- A drone stands on two of these runners, one under each leg; 100 are needed a year.
- The leg's foot holds the runner at mid-length, in a cross bore of 15.2 mm through a neck 22 mm thick. Epoxy bonds it there, and an M3 bolt crosses runner and neck, square to the leg and within 16° of level.
- Rubber ferrules for 15 mm tube push 20 mm onto each end. They touch the ground about 8 mm inside the ends.
- A level 3 g landing puts 280 N on each runner, shared by its two ferrules, nearly in line with the leg.
- The aircraft's centre of mass is 0.72 m above the ground. It must stand on a 10° slope, fore and aft, with at least half as much again in hand.
- It rides at the far end of a lifted leg: 100 g at most.

Slope sets the length. Ten degrees at 0.72 m needs 127 mm of reach each way, and half as much again is 190 mm. A 500 mm runner touches at 242 mm, so it has more than that in hand.

The neck and ferrules call for 15 mm tube. In the landing, 140 N at each ferrule acts 231 mm from the neck's edge, or 32 N m. With a 1 mm wall that makes 224 MPa, too close to the yield of 6061-T6 at about 240. A 1.5 mm wall brings it to 165 MPa and weighs 86 g.

The piece is sawn from drawn tube, drilled once in a jig and anodised. Its 3.4 mm hole runs nearly level, so it cuts the tube close to the neutral axis and costs little strength. If the whole 280 N came down on one end, the stress would double and the skid would bend. I accept that, as it is a cheap piece to replace, once heat has softened the epoxy in the neck.

The model, in build123d:

```python
"""Skid, drawn upright with one end on z = 0; in use it lies level."""

import math
from collections import defaultdict, namedtuple
from build123d import *

UP = (0, 0, 1)
FRONT = (0, -1, 0)
ON = (Align.CENTER, Align.CENTER, Align.MIN)
PITCH = {2.5: 0.45, 3: 0.5, 4: 0.7, 5: 0.8, 6: 1, 6.35: 1.27, 8: 1, 17: 1}
CLEAR = {2.5: 2.9, 3: 3.4, 4: 4.5, 5: 5.5, 6.35: 6.8}
THIN_D = 15
SKID_WALL = 1.5
SKID_L = 500


def at(origin, z=UP, x=None):
    return Location(Plane(origin, x_dir=x, z_dir=z))


Bore = namedtuple("Bore", "at along d depth thread kind lead", defaults=(0, "through", 0))


def through(start, along, d, depth, lead=0):
    return Bore(start, along, d, depth, lead=lead)


def core_of(hole):
    return round(hole.d - PITCH[hole.d], 1) if hole.thread else hole.d


def drill(holes):
    alike = defaultdict(list)
    for hole in holes:
        alike[hole._replace(at=None, along=None)].append(at(hole.at, hole.along))
    for hole, places in alike.items():
        r = core_of(hole) / 2
        with Locations(places):
            Cylinder(r, hole.depth, align=ON, mode=Mode.SUBTRACT)
            if hole.thread:
                Cylinder(hole.d / 2, hole.thread, align=ON, mode=Mode.SUBTRACT)
            if hole.lead:
                Cone(r + hole.lead, r, hole.lead, align=ON, mode=Mode.SUBTRACT)
            if hole.kind == "point":
                with Locations((0, 0, hole.depth)):
                    Cone(r, 0, r / math.tan(math.radians(59)), align=ON, mode=Mode.SUBTRACT)


SKID_HOLES = [through((0, THIN_D / 2, SKID_L / 2), FRONT, CLEAR[3], THIN_D)]
d = THIN_D
length = SKID_L
holes = SKID_HOLES
wall = SKID_WALL

with BuildPart() as tube:
    Cylinder(d / 2, length, align=ON)
    Cylinder(d / 2 - wall, length, align=ON, mode=Mode.SUBTRACT)
    drill(holes)

result = tube.part
```
